This is the output of a robot vacuum's gearbox: it drives a bevel gear below and guides the wheel carrier that swivels round it. Heights count from the gearbox floor's underside. Bearings of 6.2 mm bore lie at 0 to 3.3 mm and 11.0 to 14.4 mm. An acetal pinion, 18 teeth of module 0.5, stands 12 mm away with its teeth from 3.6 to 7.3 mm; the ratio is 18:30. Above it, a wheel on the same axis comes within 4.0 mm of the spindle's centre. The carrier's bore is 5.97 mm at -4.9 mm and widens to 6.07 mm at the floor. The bevel gear seats at -5.1 mm, with a hexagon socket of 4.5 mm across flats and 3.5 mm deep, held from below by a 2.2 x 6.5 mm tapping screw with a 6 mm washer head. Torque is 23 N mm, 105 at stall, at 108 rpm in grease. 200,000 a year.

Gear and spindle in one moulding save a press fit at the train's highest torque. PA6 suits the acetal pinion. The wheel has 30 teeth and is 3 mm wide: at stall 105 / 7.5 = 14 N gives about 26 MPa at the tooth root.

The spindle is 6 mm at the top of the lower bearing and tapers to 5.82 mm at its foot, so it draws from the mould and follows the carrier's bore. An 8 mm collar bears on the lower bearing. A neck up to 6.8 mm across rises to the upper one and clears the neighbouring wheel by 0.6 mm.

Below the shoulder a 4.4 mm hexagon takes the torque, so the screw only clamps. The hexagon ends 0.6 mm short of the bevel gear's lower face, so the screw pulls that gear up tight. A core from above and the screw's pilot from below keep the wall thin; a solid 6 mm bar would shrink unevenly.

The part in CadQuery (millimetres):

```python
"""Spindle gear. The output gear, moulded with the spindle on which the carrier swivels.

Here z counts from the ground under the robot; the gearbox floor's underside lies at z = 27.2.
"""

from math import acos, cos, degrees, pi, radians, sin, tan
import cadquery as cq

SIDES = (-1, 1)


def polar(r, angle):
    return r * cos(radians(angle)), r * sin(radians(angle))


WALL = 1.6
FINE_DRAFT, PILOT_DRAFT = 0.6, 0.7
END_PLAY = 0.2
LEAD_IN = 0.3
SMALL_SCREW = (2.2, 6.5, 1.75, 2.6, 4.8)
WHEEL_D = 26
AXLE_Z = WHEEL_D / 2
BEVEL_DISH = 5.6
CARRIER_Z = 22.3
SPINDLE_D, SPINDLE_CORE, SPINDLE_HEX = 6, 2.8, 4.4
SPINDLE_FOOT_D = 5.82
MODULE, PRESSURE_ANGLE, BACKLASH = 0.5, 20, 0.14
WHEEL_TEETH = 30
LOW_GEAR_Z = (31, 34)
THRUST_Z = (30.5, 38.2)
MOTOR_FLATS = 15
MOTOR_Z = 32.5
GEARBOX_Z = MOTOR_Z + MOTOR_FLATS / 2


def lean(height, angle):
    return abs(height) * tan(radians(angle))


def spin(corners):
    """Revolves (radius, z) corners about the upright axis."""
    return cq.Workplane("XZ").polyline(corners).close().revolve(360, (0, 0), (0, 1))


def post(d, z0, z1, angle=FINE_DRAFT):
    """A round boss or cored hole that narrows from z0 to z1."""
    return spin([(0, z0), (d / 2, z0), (d / 2 - lean(z1 - z0, angle), z1), (0, z1)])


def ring(bore, d, z0, z1):
    """A round wall that thins from z0 to z1."""
    less = lean(z1 - z0, FINE_DRAFT)
    return spin([(bore / 2, z0), (d / 2, z0), (d / 2 - less, z1), (bore / 2 + less, z1)])


def pilot(size, mouth, end, lead=LEAD_IN):
    """A tapping screw's cored hole, drafted about its nominal size."""
    r, less = size[2] / 2, lean(end - mouth, PILOT_DRAFT) / 2
    return spin([(0, mouth), (r + less + lead, mouth), (r + less, mouth + lead), (r - less, end), (0, end)])


def involute_half(pitch_r, r, module):
    """Half a tooth's angle, in radians, at radius r."""
    base_r = pitch_r * cos(radians(PRESSURE_ANGLE))
    roll = lambda at: tan(acos(min(base_r / at, 1))) - acos(min(base_r / at, 1))
    return (pi * module - BACKLASH) / 4 / pitch_r + roll(pitch_r) - roll(r)


def toothed(plane, teeth, flank):
    """A gear's outline from the (radius, half angle) of its flank at root, base, pitch and tip."""
    gear = plane
    for k in range(teeth):
        right, left = ([polar(r, 360 * k / teeth + s * degrees(half)) for r, half in flank] for s in SIDES)
        gear = gear.lineTo(*right[0]) if k else gear.moveTo(*right[0])
        gear = (
            gear.lineTo(*right[1])
            .threePointArc(right[2], right[3])
            .lineTo(*left[3])
            .threePointArc(left[2], left[1])
            .lineTo(*left[0])
        )
    return gear.close()


def spur_wheel(teeth, z0, z1):
    r = MODULE * teeth / 2
    radii = (r - 1.25 * MODULE, max(r * cos(radians(PRESSURE_ANGLE)), r - MODULE), r, r + MODULE)
    flank = [(at, involute_half(r, at, MODULE)) for at in radii]
    return toothed(cq.Workplane("XY", origin=(0, 0, z0)), teeth, flank).extrude(z1 - z0)


shoulder, end, top, r = CARRIER_Z - END_PLAY, AXLE_Z + BEVEL_DISH + 0.6, GEARBOX_Z + WALL - 0.1, SPINDLE_D / 2

wheel = spur_wheel(WHEEL_TEETH, *LOW_GEAR_Z).cut(ring(7.4, 11.2, LOW_GEAR_Z[1], LOW_GEAR_Z[1] - 1.4))
shaft = spin([
    (0, shoulder), (SPINDLE_FOOT_D / 2, shoulder),
    (r, THRUST_Z[0] + 0.1), (r + 1, THRUST_Z[0] + 0.1),
    (r + 1, LOW_GEAR_Z[0]), (r + 0.4, LOW_GEAR_Z[1]),
    (r + 0.35, THRUST_Z[1] - END_PLAY), (r, THRUST_Z[1] - END_PLAY),
    (r - 0.04, top - LEAD_IN), (r - 0.34, top), (0, top),
])
hexagon = (
    cq.Workplane(cq.Plane((0, 0, shoulder), (1, 0, 0), (0, 0, -1)))
    .polygon(6, SPINDLE_HEX / cos(radians(30)))
    .extrude(shoulder - end, taper=FINE_DRAFT)
)

result = (
    wheel.union(shaft)
    .union(hexagon)
    .cut(post(SPINDLE_CORE + 0.4, top, end + SMALL_SCREW[1] + 2))
    .cut(pilot(SMALL_SCREW, end, end + SMALL_SCREW[1] + 0.7))
)
```
